The job is to fix a moulded plastic rotor to a motor shaft so that it runs true at 6,000 rpm, yet comes off with a hexagon key. The shaft is 3.16 mm in diameter, with a notch 3.6 mm long whose flat lies 1 mm from the axis; an M3 x 5 set screw stands in its middle, 3 mm above the part's lower face. Plastic surrounds the part inside an 18.5 mm neck and must grip it against 38 N mm of starting torque and against lifting, and a 2 mm pin in the plastic's mould, 4 mm off the axis opposite the screw, sets its angle. We need 20,000 a year, and they get wet at rinsing.

Running true depends on bore and outside being concentric, so both are turned in one chucking, from free-cutting brass that also stands rinsing. The bore is reamed to 3.175 mm, 0.015 mm over the shaft.

At 13 mm diameter, the wall beside the bore is 4.9 mm thick, and the M3 screw stands in 4.4 mm of it. The neck still has 2.75 mm of plastic outside it. The body is 10 mm long. A groove down to 11.5 mm, from 5.5 to 7.5 mm up, fills with plastic and stops the rotor lifting off, and the plastic's shrinkage onto the outside carries the torque, only about 6 N at that radius.

A hole of 2 mm diameter and 2.5 mm depth in the lower face takes the mould's pin, so the thread always faces the key's way. The upper edge has a 1 mm chamfer, which spares the plastic a sharp inside corner.

The part in OpenSCAD (millimetres):

```openscad
// Hub.

$fn = 96;
eps = 0.01;

hub_d = 13;
hub_length = 10;
hub_chamfer = 1;
hub_groove = [11.5, 5.5, 7.5];  // diameter, bottom, top
set_screw_z = 3;
set_screw_d = 3;  // M3
// takes a pin of the rotor's mould, which turns the thread to the key way
index_x = -4;
index_d = 2;
index_depth = 2.5;
bore_d = 3.175;

module hub_blank() {
    r = hub_d / 2;
    groove_r = hub_groove[0] / 2;
    z0 = hub_groove[1];
    z1 = hub_groove[2];
    rotate_extrude()
        polygon([
            [0, 0],
            [r, 0],
            [r, z0],
            [groove_r, z0],
            [groove_r, z1],
            [r, z1],
            [r, hub_length - hub_chamfer],
            [r - hub_chamfer, hub_length],
            [0, hub_length]
        ]);
}

module hub() {
    difference() {
        hub_blank();

        translate([0, 0, -eps])
            cylinder(d = bore_d, h = hub_length + 2 * eps);

        // set screw, from the bore out to one side
        translate([0, 0, set_screw_z])
            rotate([0, 90, 0])
                cylinder(d = set_screw_d, h = hub_d);

        translate([index_x, 0, -eps])
            cylinder(d = index_d, h = index_depth + eps);
    }
}

hub();
```
